Each motor pod of a multirotor aircraft is open underneath. This part closes it and carries away the heat of the speed controller inside. It hangs in the propeller's downwash.

Datum: motor axis; x outward along the arm.

- Pod rim: flat; a 70.6 mm circle, with a lamp block 39 wide out to radius 45 and a neck back to x = -51, 37 wide there and widening to 53 at x = -22.
- Fixing: M3 x 8 screws from below at x = ±20, y = ±24, into blind threads 7 deep.
- Controller: 46 x 32 mm, centred at x = -7, on a 1 mm self-adhesive thermal pad; 7 A in hover, 33 A at peak.
- Lamp: 4 x 22 mm, stands at x = 36.
- Rain gets into the pod and must run out.
- 2,000 a year.

Heat has to pass from a flat pad into moving air, so the cover is one piece of aluminium: a 2 mm plate with fins below. Die casting in A380 gives outline, fins and holes in one shot at 2,000 a year, with nothing to machine.

Nineteen fins stand across the plate at a 5 mm pitch, 1.8 thick and 3 high. Each pitch then has 5 + 2 x 3 = 11 mm of surface where a flat plate has 5. Their ends follow the outline, and the fins next to the screws stop short to leave room for the heads. All sides have 2 to 3° of draft.

Through a 2 mm plate the M3 x 8 screws reach 6 into their threads.

Inside, two low ribs stand 0.3 mm from the controller's long sides and place it across the arm while the pad sticks. Along the arm they leave it free, so it has to be measured to x = -7. Two 2.5 mm drains, at x = -45 and 25, lie clear of controller and lamp and open between fins.

The model, in build123d:

```python
"""Pod cover. The speed controller's heat sink. z = 0 is the arm's axis, 8.5 above the pod's rim."""

import math
from build123d import *

CLEAR = {2: 2.4, 2.2: 2.3, 2.5: 2.9, 2.9: 3.2, 3: 3.4, 4: 4.5, 5: 5.3}  # clearance holes
POD_D = 70.6
POD_BOTTOM = -8.5
NECK_X, NECK_WIDTH, NECK_JOIN = -51, 37, (-22, 26.5)
LAMP_R = 45
LAMP_WIDTH = 39
COVER_SCREWS = tuple((x, y) for x in (-20, 20) for y in (-24, 24))
COVER_THICK, FINS, FIN_FIRST, FIN_PITCH, FIN_THICK, FIN_HEIGHT = 2, 19, -47.5, 5, 1.8, 3
COVER_DRAIN_D, COVER_DRAINS = 2.5, ((-45, 0), (25, 0))  # between the fins
ESC_SIZE = (46, 32, 11)
ESC_X = -7


def tan(degrees):
    return math.tan(math.radians(degrees))


def half_section(points):
    """A sketch of (diameter, z) points, to be revolved about z."""
    with BuildSketch(Plane.XZ) as sketch:
        with BuildLine():
            Polyline([(d / 2, z) for d, z in points], close=True)
        make_face()
    return sketch.sketch


def turned(points):
    with BuildPart() as part:
        revolve(half_section(points), Axis.Z)
    return part.part


def rods(points, d, z0, z1, draft=0):
    """Upright cylinders from z0 to z1 at the points; with draft they narrow toward z1."""
    rod = turned([(0, z0), (d, z0), (d - 2 * tan(draft) * abs(z1 - z0), z1), (0, z1)])
    return [Pos(x, y) * rod for x, y in points]


def prism(sketch, z0, z1, draft=0):
    """A flat sketch drawn from z0 to z1; with draft it narrows toward z1."""
    with BuildPart() as part:
        extrude(Pos(0, 0, z0) * sketch, amount=abs(z1 - z0), dir=(0, 0, 1 if z1 > z0 else -1), taper=draft)
    return part.part


def rounded(width, length, radius, at=(0, 0)):
    with BuildSketch() as sketch:
        with Locations(at):
            RectangleRounded(width, length, radius)
    return sketch.sketch


def pod_outline(inset=0):
    """Motor cup, neck and lamp block from above, at the cover."""
    with BuildSketch() as sketch:
        Circle(LAMP_R)
        Rectangle(LAMP_R, LAMP_WIDTH, align=(Align.MIN, Align.CENTER), mode=Mode.INTERSECT)
        Circle(POD_D / 2)
        x, y = NECK_JOIN
        Polygon((NECK_X, -NECK_WIDTH / 2), (x, -y), (x, y), (NECK_X, NECK_WIDTH / 2), align=None)
        fillet(sketch.vertices().filter_by(lambda v: abs(v.Y) > 1), 3.5)
        if inset:
            offset(amount=-inset)
    return sketch.sketch


under = POD_BOTTOM - COVER_THICK
with BuildPart() as part:
    add(prism(pod_outline(), POD_BOTTOM, under, 2))
    field = pod_outline(1)
    for x in (FIN_FIRST + k * FIN_PITCH for k in range(FINS)):
        reach = min(abs(v.Y) for v in (field & rounded(FIN_THICK, 2 * POD_D, 0.5, (x, 0))).vertices())
        if any(abs(x - screw_x) < FIN_PITCH for screw_x, _ in COVER_SCREWS):
            reach = COVER_SCREWS[-1][1] - 4
        add(prism(rounded(FIN_THICK, 2 * reach, 0.7, (x, 0)), under + 0.2, under - FIN_HEIGHT, 3))
    add([prism(rounded(24, 1.6, 0.6, (ESC_X, side * (ESC_SIZE[1] / 2 + 1.1))), POD_BOTTOM - 0.2, POD_BOTTOM + 2, 3) for side in (-1, 1)])
    add(rods(COVER_SCREWS, CLEAR[3] + 0.3, POD_BOTTOM + 0.1, under - 0.1, 3), mode=Mode.SUBTRACT)
    add(rods(COVER_DRAINS, COVER_DRAIN_D, POD_BOTTOM + 0.1, under - 0.1, 3), mode=Mode.SUBTRACT)

result = part.part
```
